Carries a manipulator's approach slide and tilts by hand through 45° on a fixed stub. Datum: stub axis z, from the hub's face.
- Hub: male cone, 23.6 mm at z 0, widening 12° a side to z −4. Stub 9.95 diameter to z 24.5, then a hexagon 5.4 across flats to z 29.8, which keys the clamp's washer, then an M5 stud.
- Clamp: a 9.9 mm washer pulls the block onto the cone with 750 N, from a seat at z 27.5. Washer, spring and a nut in a 10 mm sleeve follow it outward.
- Stop pin: 3 mm, radius 8.5, 3 mm proud of the hub, on the block's +x axis at mid-tilt.
- Second lock: an M6 screw from −x at z 16 presses a shoe, 6.4 wide and 4.4 thick, on the stub. The shoe must not turn.
- Carriage on the +y side: T-slot along x at z 23.5, mouth 7.2, M4 at x ±9. Keep it close to the stub.
- Must hold 2 N·m. 150 a year.

The carriage should sit close to the stub, so the block is only 16.5 mm high, with 3 to 3.5 mm of metal above and below the 10 mm bore. The cone is wider than that and breaks out at top and bottom. It grips on the two side flanks, which is where the 28 mm width is needed.

The floor of the hollow cone stays 0.5 mm off the hub's face, so the cone seats first. Behind the bore a 2.5 mm web takes the washer's pull: 750 N / (π × 10 × 2.5) = 10 MPa in shear. A 10.2 mm bore beyond it holds washer, spring and sleeve.

The shoe drops into a pocket from the carriage side, fits with 0.2 mm of play so that it can't turn, and is shut in by the carriage. An arc groove gives the 45°. The block is milled from 6061 bar, and cone and bore are turned in one chucking so they share an axis.

The part in CadQuery (millimetres):

```python
"""Tilt block. z runs along the pivot from the hub's face, x down the approach slide, y toward its carriage."""

import math
import cadquery as cq

EDGE = 0.3  # broken edges and lead-ins
CLEAR = {2: 2.2, 2.5: 2.7, 3: 3.4, 4: 4.5, 5: 5.3, 6: 6.2}  # clearance holes
M4_SEAT = 7.5  # counterbore for ISO 4762 M4
TENON_W, TENON_H = 7.1, 1.5  # locates each fitting in the T-slot
SHORT_NUT = (28, 18)
PIN_D = 3
TRACK_W = 3.4
TRACK_DEPTH = 3.5
TILT_MOST = 45
STUB_D = 10
TILT_L, TILT_W, TILT_UP, TILT_DOWN, TILT_BORE, TILT_SINK = 28, 38, 8.5, 8, 25, 5
TILT_SEAT, LOCK_AT = 23.5, 16  # carriage's middle and locking screw, from the hub's face
CONE_D, CONE_L, CONE_ANGLE, CONE_PLAY, TILT_PIN_R = 23.6, 4, 12, 0.5, 8.5  # the cone's small end is the hub's face
TILT_REAR = CONE_PLAY - CONE_L
WEB_END = 27.5
WEB_HOLE = 6.6
SPRING_ROOM = 10.2
SHAFT_D = 6
SHOE_BACK = 7.5
SHOE_FRONT = 3.1
SHOE_W = 6.4
SHOE_DOWN = 4.5
SHOE_R = 1.7
SHOE_PLAY = 0.2


def pair(pitch):
    return [(-pitch / 2, 0), (pitch / 2, 0)]


def stop_track(r, swing):
    """Arc groove about the origin whose ends stop the pin after the given swing."""
    half = math.radians(swing / 2) - (TRACK_W - PIN_D) / 2 / r
    inner, outer = r - TRACK_W / 2, r + TRACK_W / 2
    c, s = math.cos(half), math.sin(half)
    return (
        cq.Workplane("XY")
        .moveTo(outer * c, -outer * s)
        .threePointArc((outer, 0), (outer * c, outer * s))
        .tangentArcPoint((inner * c, inner * s), relative=False)
        .threePointArc((inner, 0), (inner * c, -inner * s))
        .tangentArcPoint((outer * c, -outer * s), relative=False)
        .close()
    )


def turned(*profile):
    """Solid turned about z, from (radius, z) corners."""
    return cq.Workplane("XZ").polyline(profile).close().revolve(360, (0, 0), (0, 1))


def cone_r(z):
    """Radius of the tilt clamp's cone at z from the hub's face."""
    return CONE_D / 2 - z * math.tan(math.radians(CONE_ANGLE))


def shoe_outline(play):
    """Plan of the shoe or its pocket, in the block's x and along the pivot from the locking screw."""
    return (
        cq.Sketch()
        .push([(-(SHOE_BACK + SHOE_FRONT) / 2, 0)])
        .rect(SHOE_BACK - SHOE_FRONT + 2 * play, SHOE_W + 2 * play)
        .reset()
        .vertices()
        .fillet(SHOE_R)
        .reset()
    )


bore = STUB_D / 2
block = cq.Workplane(origin=(0, (TILT_UP - TILT_DOWN) / 2, TILT_REAR)).box(
    TILT_L, TILT_UP + TILT_DOWN, TILT_W - TILT_REAR, centered=(True, True, False)
)
block = block.union(
    cq.Workplane(origin=(0, TILT_UP + TENON_H / 2, TILT_SEAT)).box(TILT_L, TENON_H, TENON_W)
)
block = block.cut(
    turned((0, TILT_REAR), (cone_r(TILT_REAR), TILT_REAR), (cone_r(CONE_PLAY), CONE_PLAY), (bore + EDGE, CONE_PLAY),
           (bore, CONE_PLAY + EDGE), (bore, TILT_BORE), (0, TILT_BORE))
)
# pocket of the shoe, which the carriage covers
block = block.cut(
    cq.Workplane("XZ", origin=(0, TILT_UP, LOCK_AT))
    .placeSketch(shoe_outline(SHOE_PLAY))
    .extrude(TILT_UP + SHOE_DOWN + SHOE_PLAY)
)
block = (
    block.copyWorkplane(cq.Workplane("XY", origin=(0, 0, TILT_W)))
    .pushPoints([(0, 0)])
    .cskHole(SPRING_ROOM, SPRING_ROOM + 2 * EDGE, 90, depth=TILT_W - WEB_END)
    .pushPoints([(0, 0)])
    .hole(WEB_HOLE)
)
block = (
    block.copyWorkplane(cq.Workplane("XZ", origin=(0, -TILT_DOWN, TILT_SEAT)))
    .pushPoints(pair(SHORT_NUT[1]))
    .cboreHole(CLEAR[4], M4_SEAT, TILT_SINK)
)
# tapped right through into the pocket
block = block.cut(
    cq.Workplane("YZ", origin=(-TILT_L / 2, 0, LOCK_AT)).circle(SHAFT_D / 2).extrude(TILT_L / 2)
)
block = block.cut(stop_track(TILT_PIN_R, TILT_MOST).extrude(TRACK_DEPTH))

result = block
```
